This panel closes the left gear train of a pool robot and carries the gears' outer ends. x runs back from the front axle, z up from the pool floor, y out from the robot's middle.

- Axle bosses at x 0 and 274, z 100: 19.6 mm thick at y 142, 19.0 at y 172.
- Brush boss at x -43.7, z 50.5: 26.6 mm.
- Gear journals at x 71 and 203, z 112: 34.2 mm at y 155, 33.9 at y 172.5; 145 rpm, 115 N in a jam.
- Idler pin at x 137, z 112: 8 mm, ending at y 160.5; the idler's hub ends at y 156.5.
- Screw bosses ending at y 155: (x, z) = (-40, 138), (36, 52), (238, 150), (298, 140).
- Tyres, radius 100, start at y 175. The front wheel's open inside must be closed off.
- The shell's edge runs along the top, through (100, 120), (223, 208) and (293, 208). Chassis and handle carry the shell.
- Chassis' front cheek: a rim ending at y 169.3, its front edge at x -75 at z 90 and x -85 at z 152, open toward the cover. Its floor, 3 mm thick, runs on under the cover to x 80; its underside is at z 25 as far as x 60, then rises to z 27.2 at x 80.
- Bottom plate: from x 78 back, out to y 148, up to z 80.
- A shell screw goes in from below at x 249, y 150.

Flooded, chlorinated, sunny. 40,000 a year.

One moulding can be skin and bearing housing at once, and ASA stands the sun. The wall is 2.5 mm.

Both bearing bores are 34.5 mm at y 155 and taper with the journals, which leaves 0.3 mm of play. They are about 16 mm long, so a jam presses 115 / (34 x 16) = 0.2 MPa: plain plastic in water will do. A third boss takes the idler pin's end in an 8.2 mm hole, so the pin is held at both ends.

The axle bosses locate the cover with 0.15 to 0.35 mm of play, which keeps the bearings in line with the gears. A disc 180 mm across, its face at y 172, closes the front wheel and stays 3 mm clear of the tyre. Between the wheels the skin dishes in to about y 163, and round the rear axle a well goes down to y 161. All four screw heads sit in wells behind the wheels, out of sight. A fender along the top follows the shell's edge 0.3 to 0.7 mm below it, and carries no load.

CAD program (FreeCAD, mm):

```python
"""Left side cover, in its place on the robot. The left side is -y, so the brief's y 142 is -142 here."""

import FreeCAD as App
import Part
from FreeCAD import Vector
import math

WALL = 2.5  # covers
STOUT = 3  # chassis, wheels and motor block
DRAFT = 0.01  # ribs, bosses and bores, as a slope
LEAN = 0.018  # outer walls, as a slope
COVE = 1.5  # radius of inside corners
CLEAR = 4.6
WELL = 9.4
TYRE_R = 100
WHEELBASE = 274
AXLE_BOSS = 19.6
BRUSH_R = 50.5
BRUSH_JOURNAL = 20
MODULE = 1.5
RING_TEETH = 116
PINION_TEETH, GEAR_TEETH, IDLER_TEETH, BRUSH_TEETH = 20, 32, 56, 28
TRAIN_Y = 146
TRAIN_W = 9
PIN_BORE = 8.2
JOURNAL_D, JOURNAL_PLAY, BEARING_D = 34.2, 0.3, 39.6  # where the double gears run in the side covers
FRONT_AXLE, REAR_AXLE = (0, TYRE_R), (WHEELBASE, TYRE_R)
TRAIN_STEP = MODULE * (GEAR_TEETH + IDLER_TEETH) / 2
PINION_REACH = MODULE * (RING_TEETH - PINION_TEETH) / 2
PINION_RISE = math.degrees(math.acos((WHEELBASE / 2 - TRAIN_STEP) / PINION_REACH))
TRAIN_Z = TYRE_R + PINION_REACH * math.sin(math.radians(PINION_RISE))
FRONT_GEAR, IDLER, DRIVE = [(WHEELBASE / 2 + k * TRAIN_STEP, TRAIN_Z) for k in (-1, 0, 1)]
BRUSH_REACH = MODULE * (RING_TEETH - BRUSH_TEETH) / 2
BRUSH_DIP = math.degrees(math.asin((TYRE_R - BRUSH_R) / BRUSH_REACH))  # so far under the front axle's level, the blades' tips sweep the floor
BRUSH = (-BRUSH_REACH * math.cos(math.radians(BRUSH_DIP)), TYRE_R - BRUSH_REACH * math.sin(math.radians(BRUSH_DIP)))
SIDE_Y = 142
BELLY_Z = 25
BELLY = [(60, BELLY_Z), (205, 41), (335, 64)]  # the belly rises toward the tail
DISC_R, DRUM_Y = 90, 172  # the disc behind each front wheel
NOSE_Z = 152
CHEEK = [(-71, BELLY_Z, 27), (-75, 90, 200), (-85, NOSE_Z - 0.2)]
TAIL_X = 316
LEDGE_Z = 80
PLATE_X = 78
PLATE_Y = 148
PLATE_CORNERS = (16, 22)
COVER_SEAM_X = 80
SHELL_SCREW = (249, 150)  # (x, y); it goes in from below, through a notch in the cover's lower edge
COVER_SCREWS, COVER_SEAT_Y = [(-40, 138), (36, 52), (238, 150), (298, 140)], 155
FENDER = [(28, 183, 50), (76, 146, 50), (100, 117, 6), (152, 171, 200), (222, 211, 110), (295, 214, 100)]
FLANK_Y, FLANK_X, FLANK_TOP, TOP_RIM_Y = 163, range(30, 391, 10), 235, 157
TO_DISC, TO_SILL, TO_WHEEL = (9, 93, 28), (4, 8, 44), (5, 100, 32)
WHEEL_WELL_R, WHEEL_WELL_Y = 93, 161
CHAMFER_OUT, CHAMFER_IN = [(70, 82), (150, 164, 200), (226, 208, 20), (262, 160)], [(75, 77), (154, 146, 200), (216, 184, 20), (250, 150)]
ROLL = [(18, -4), (11, -2), (4, 0), (0.5, 3), (0, 8)]  # guide points of the lower edge: how far in, and how high over the belly
ACROSS = App.Placement(Vector(0, 0, 0), App.Rotation(Vector(1, 0, 0), 90))  # sketches in (x, z), heights outward on the left side
LEVEL = App.Placement()


def outline(points, plane=LEVEL, height=0):
    """A closed outline through (u, v), or (u, v, radius) where the corner is round."""
    corners = []
    for k, point in enumerate(points):
        here = Vector(*point[:2])
        back, on = [(Vector(*p[:2]) - here).normalize() for p in (points[k - 1], points[(k + 1) % len(points)])]
        radius, half = point[2] if len(point) > 2 else 0, back.getAngle(on) / 2
        run = radius / math.tan(half)
        corner = (here + back * run, here + (back + on).normalize() * (radius / math.sin(half) - radius), here + on * run) if radius else (here,)
        corners.append([plane.multVec(p + Vector(0, 0, height)) for p in corner])
    edges = []
    for corner, following in zip(corners, corners[1:] + corners[:1]):
        if len(corner) > 1:
            edges.append(Part.Arc(*corner).toShape())
        if (corner[-1] - following[0]).Length > 1e-5:
            edges.append(Part.LineSegment(corner[-1], following[0]).toShape())
    return Part.Wire(edges)


def grown(points, by):
    """The same outline with every side moved outward."""
    if not by:
        return points
    way = math.copysign(1, sum(a[0] * b[1] - a[1] * b[0] for a, b in zip(points, points[1:] + points[:1])))
    moved = []
    for k, point in enumerate(points):
        here = Vector(*point[:2])
        into = (here - Vector(*points[k - 1][:2])).normalize()
        out = (Vector(*points[(k + 1) % len(points)][:2]) - here).normalize()
        there = here + Vector(into.y + out.y, -into.x - out.x, 0) * (way * by / (1 + into.dot(out)))
        radius = [max(point[2] + by * math.copysign(1, way * into.cross(out).z), 0.3)] if len(point) > 2 and point[2] else []
        moved.append((there.x, there.y, *radius))
    return moved


def both_sides(half):
    """A whole plan from its half at +y."""
    return half + [(p[0], -p[1], *p[2:]) for p in half[::-1]]


def oblong(u0, u1, v0, v1, radius=0):
    return [(u0, v0, radius), (u1, v0, radius), (u1, v1, radius), (u0, v1, radius)]


def centred(u, v, radius=0, at=(0, 0)):
    return oblong(at[0] - u / 2, at[0] + u / 2, at[1] - v / 2, at[1] + v / 2, radius)


def blend(plane, first, start, last, end):
    """A solid with straight walls between two outlines."""
    return Part.makeLoft([outline(first, plane, start), outline(last, plane, end)], True, True)


def prism(plane, points, start, end, draft=0):
    """An outline drawn from one height to another; it narrows on the way by the slope of its draft."""
    if draft:
        return blend(plane, points, start, grown(points, -draft * abs(end - start)), end)
    return Part.Face(outline(points, plane, start)).extrude(plane.Rotation.multVec(Vector(0, 0, end - start)))


def peg(plane, at, d, start, end, draft=DRAFT):
    """A round boss or core pin of diameter d at its start."""
    length = abs(end - start)
    pin = Part.makeCone(d / 2, d / 2 - draft * length, length) if draft else Part.makeCylinder(d / 2, length)
    turn = App.Rotation(Vector(1, 0, 0), 0 if end > start else 180)
    pin.Placement = plane * App.Placement(Vector(*at, start), turn)
    return pin


def flowing(points):
    """A smooth curve from the first point to the last that the others guide."""
    spans = len(points) - 3
    curve = Part.BSplineCurve()
    curve.buildFromPolesMultsKnots(points, [4] + [1] * (spans - 1) + [4], [float(k) for k in range(spans + 1)], False, 3)
    return curve.toShape()


def sunk(net, wall):
    """A net of guide points, row by row, moved into its body by a wall's thickness."""
    near = lambda line, k: line[min(k + 1, len(line) - 1)] - line[max(k - 1, 0)]
    columns = list(zip(*net))
    return [[point + near(columns[k], i).cross(near(row, k)).normalize() * wall for k, point in enumerate(row)] for i, row in enumerate(net)]


def closed(curve, *corners):
    """A curve that straight lines close, through more corners if there are any."""
    way = [curve.valueAt(curve.LastParameter), *corners, curve.valueAt(curve.FirstParameter)]
    return Part.Wire([curve, *(Part.LineSegment(a, b).toShape() for a, b in zip(way, way[1:]))])


def coved(solid, pick, radius=COVE):
    """The solid with those edges rounded whose middle pick chooses."""
    return solid.makeFillet(radius, [edge for edge in solid.Edges if pick(edge.CenterOfMass)])


def belly_z(x):
    (x0, z0), (x1, z1) = BELLY[:2] if x < BELLY[1][0] else BELLY[1:]
    return z0 + (z1 - z0) * (x - x0) / (x1 - x0)


IDLER_HUB = (TRAIN_Y, 156.5)
PIN_FOOT = 140.5
IDLER_PIN_L = 20  # its outer end lies in the side cover


def plate_plan(by=0, rear=TAIL_X + 1):
    """The bottom plate from below."""
    return grown(both_sides([(PLATE_X, PLATE_Y, PLATE_CORNERS[0]), (rear, PLATE_Y, PLATE_CORNERS[1])]), by)


def dish_y(x, z):
    """How far out the side cover's dished face is."""
    swell = lambda distance, rise, full, width: rise * min(max(1 - (distance - full) / width, 0), 1.3) ** 2
    y = FLANK_Y + math.hypot(swell(z - belly_z(x), *TO_SILL), swell(math.dist((x, z), REAR_AXLE), *TO_WHEEL))
    return y + (DRUM_Y - y) / TO_DISC[0] * swell(math.dist((x, z), FRONT_AXLE), *TO_DISC)


def flank(wall=0):
    """All inside the left side cover's face, or deeper in it than wall: the dish with its rolled sill and the fender, less the rear wheel's well."""
    net = []
    for x in FLANK_X:
        low = belly_z(x)
        levels = [low + 15 + (FLANK_TOP - low - 15) * k / 22 for k in range(23)]
        net.append([Vector(x, inward - dish_y(x, low + ROLL[-1][1]), low + up) for inward, up in ROLL] + [Vector(x, -dish_y(x, z), z) for z in levels])
    net = sunk(net, -wall)
    for end, way in ((0, -1), (-1, 1)):
        net[end] = [Vector(FLANK_X[end] + way * wall, point.y, point.z) for point in net[end]]
    rows = [closed(flowing(row), Vector(row[-1].x, -130, row[-1].z), Vector(row[0].x, -130, row[0].z - 2)) for row in net]
    dish = Part.makeLoft(rows, True, False, False, 8)
    outer, inner = [grown([*edge, (385, 110), (385, 225), (edge[0][0], 225)], -0.4 * wall) for edge in (CHAMFER_OUT, CHAMFER_IN)]
    fender = blend(ACROSS, outer, DRUM_Y + 1 - wall, inner, FLANK_Y - 2 - wall)
    well = peg(ACROSS, REAR_AXLE, 2 * (WHEEL_WELL_R + 0.35 * wall), WHEEL_WELL_Y - wall, DRUM_Y + 5, -0.8)
    return dish.fuse(fender).removeSplitter().cut(coved(well, lambda at: -at.y < WHEEL_WELL_Y + 1, COVE + wall))


COVER_EDGE = [(5, 181), *((x, z - 0.9, r) for x, z, r in FENDER), (359, 166.7, 4), (TAIL_X + 4, 128, 30), (TAIL_X - 2, LEDGE_Z + 3, 22),
              (222, LEDGE_Z + 3, 10), (218, belly_z(218) - 0.8, 6), BELLY[0], (5, BELLY_Z)]


def cover_wells():
    return [peg(ACROSS, at, WELL, COVER_SEAT_Y + WALL, DRUM_Y + 1, -LEAN) for at in COVER_SCREWS]


def cover_ways():
    """The way for the brush shaft, and the seats on the axle bosses that locate the cover."""
    ways = [(FRONT_AXLE, AXLE_BOSS - 0.7), (REAR_AXLE, AXLE_BOSS - 0.35), (BRUSH, BRUSH_JOURNAL + 6.8)]
    return [peg(ACROSS, at, d, 150, DRUM_Y + 1, -DRAFT) for at, d in ways]


def make_side_cover_left():
    """Sculpted panel over the gear train, with the disc that closes front wheel and cheek, and the outer bearings of all three gears. The shell's edge runs just above its fender."""
    face, back = TRAIN_Y + TRAIN_W, DRUM_Y - WALL
    cover = flank().common(prism(ACROSS, COVER_EDGE, SIDE_Y, DRUM_Y, -DRAFT))
    hollow = coved(prism(ACROSS, grown(COVER_EDGE, -2), SIDE_Y - 1, back, DRAFT), lambda at: -at.y > back - 1, WALL / 2)
    cover = cover.cut(flank(WALL).common(hollow))
    cover = cover.cut(prism(ACROSS, [(0, 105), (250, 105), (352, 168), (352, 230), (0, 230)], TOP_RIM_Y, SIDE_Y - 1, -0.1))
    seam = COVER_SEAM_X + 0.5
    cover = cover.cut(prism(ACROSS, [(0, 15), (seam, 15), (seam, belly_z(seam) + STOUT + 0.2), (BELLY[0][0], BELLY_Z + STOUT + 0.2), (0, BELLY_Z + STOUT + 0.2)], SIDE_Y - 1, DRUM_Y + 1))

    disc = peg(ACROSS, FRONT_AXLE, 2 * DISC_R, back, DRUM_Y, 0.1)
    cheek = prism(ACROSS, [*CHEEK[:-1], (*CHEEK[-1], 2), (0, CHEEK[-1][1]), (0, BELLY_Z)], back, DRUM_Y, 0.1)
    cover = cover.multiFuse([disc, cheek]).removeSplitter()

    wells = lambda places, end: [peg(ACROSS, at, WELL + 4.4, COVER_SEAT_Y, end, -LEAN) for at in places]
    within = flank(WALL / 2)
    bosses = [*wells(COVER_SCREWS[2:], DRUM_Y), peg(ACROSS, IDLER, 13.6, IDLER_HUB[1] + 0.3, DRUM_Y, -DRAFT)]
    cover = cover.multiFuse([boss.common(within) for boss in bosses]).removeSplitter()
    cover = cover.multiFuse([*wells(COVER_SCREWS[:2], back + 1), peg(ACROSS, FRONT_GEAR, BEARING_D, face + 0.3, back + 1, -DRAFT)]).removeSplitter()
    cover = cover.multiFuse([peg(ACROSS, DRIVE, BEARING_D, WHEEL_WELL_Y - WALL / 2, end) for end in (face + 0.8, DRUM_Y)]).removeSplitter()

    holes = [*cover_wells(), *cover_ways(), *(peg(ACROSS, at, CLEAR, COVER_SEAT_Y - 1, COVER_SEAT_Y + STOUT, 0) for at in COVER_SCREWS)]
    holes += [peg(ACROSS, IDLER, PIN_BORE, IDLER_HUB[1], PIN_FOOT + IDLER_PIN_L + 0.3, 0), *(peg(ACROSS, at, JOURNAL_D + JOURNAL_PLAY, face, DRUM_Y + 1) for at in (FRONT_GEAR, DRIVE))]
    notch = prism(ACROSS, centred(10, 20, 0, (SHELL_SCREW[0], LEDGE_Z + STOUT)), SIDE_Y - 1, SHELL_SCREW[1] + 4.6, DRAFT)
    cover = cover.cut([*holes, notch])
    cover = cover.cut(prism(LEVEL, plate_plan(0.6, 360), 15, LEDGE_Z + 1))
    return cover.removeSplitter()


result = make_side_cover_left()
Part.show(result)
```
